Three AA cells lie under a toy robot, and this door shuts them in. Only a screwdriver may open it, and the screws must stay with it. Taking x from the middle, y rearward from the body's seam and z from the floor, the underside is at z 11. A recess 1.5 mm deep spans x ±28.65 and y 7.25 to 53.05, with two round lobes in front, of 5.15 mm radius about x ±22.5, y 1.2. M2.5 nuts sit above those two points. At the rear, behind y 53.05, two ledges at x ±15 have their tops at z 12.4, in windows 12.6 mm wide and 1.7 mm deep. Notches of the same width, from y 50.05 to 53.05 and up to z 14.1, lead into them from the recess. The screws are M2.5 with a waisted shank and a 5 mm head; nylon washers, 5 × 0.4 mm, snap on above the door, where the recess has a pocket for each, 5.3 mm across and 0.55 mm deep. Keep 5 mm clear of the floor.

Two screws in front and two tongues behind hold the door with half the screws that four corners would need. Each tongue is 12 mm wide and 1.2 mm thick and reaches 1.25 mm over its ledge. The door goes in tilted, tongues first, and a 0.5 mm chamfer on their tips lets it swing shut.

The outline follows the recess with 0.15 mm of play. The two ears carry 2.7 mm holes for the screws. The threaded end passes, but with the washer on the waist it cannot fall out again.

The plate is 2.3 mm thick and fills the 1.5 mm recess, so it stands 0.8 mm proud of the underside. That puts its face 10.2 mm above the floor and the screw heads about 8 mm, which is room enough.

It is injection moulded in white ABS. The mould parts at the inner face, under the tongues, so they need no slide.

The part in build123d (millimetres):

```python
"""Battery door. Its waisted screws stay in its ears, behind retaining washers."""

from build123d import *

BASE_Z = 11
DOOR_HALF_L, DOOR_Y, DOOR_T, DOOR_REBATE, DOOR_SCREW, DOOR_EAR_R = 28.5, (7.4, 52.9), 2.3, 1.5, (22.5, 1.2), 5
CAPTIVE_D = 2.5
DOOR_TONGUE_X = 15
DOOR_TONGUE = (12, 1.4, 1.2)
CUT = Mode.SUBTRACT


def pair(x, other):
    return [(x, other), (-x, other)]


DOOR_TOP = BASE_Z + DOOR_REBATE


def door_plan(grow=0):
    with BuildSketch() as plan:
        with Locations((0, sum(DOOR_Y) / 2)):
            RectangleRounded(2 * (DOOR_HALF_L + grow), DOOR_Y[1] - DOOR_Y[0] + 2 * grow, 1 + grow)
        with Locations(*pair(DOOR_SCREW[0], DOOR_SCREW[1] + 5)):
            SlotCenterToCenter(10, 2 * (DOOR_EAR_R + grow), rotation=90)
    return plan.sketch


width, reach, thickness = DOOR_TONGUE
with BuildPart() as door:
    with BuildSketch(Plane.XY.offset(DOOR_TOP)):
        add(door_plan())
        with Locations(*pair(*DOOR_SCREW)):
            Circle(CAPTIVE_D / 2 + 0.1, mode=CUT)
    extrude(amount=-DOOR_T)
    with Locations(*((x, y, DOOR_TOP) for x, y in pair(DOOR_TONGUE_X, DOOR_Y[1] + reach))):
        Box(width, reach + 2.6, thickness, align=(Align.CENTER, Align.MAX, Align.MIN))
    chamfer(door.edges().filter_by(Axis.X).group_by(Axis.Y)[-1].group_by(Axis.Z)[-1], 0.5)

result = door.part
```
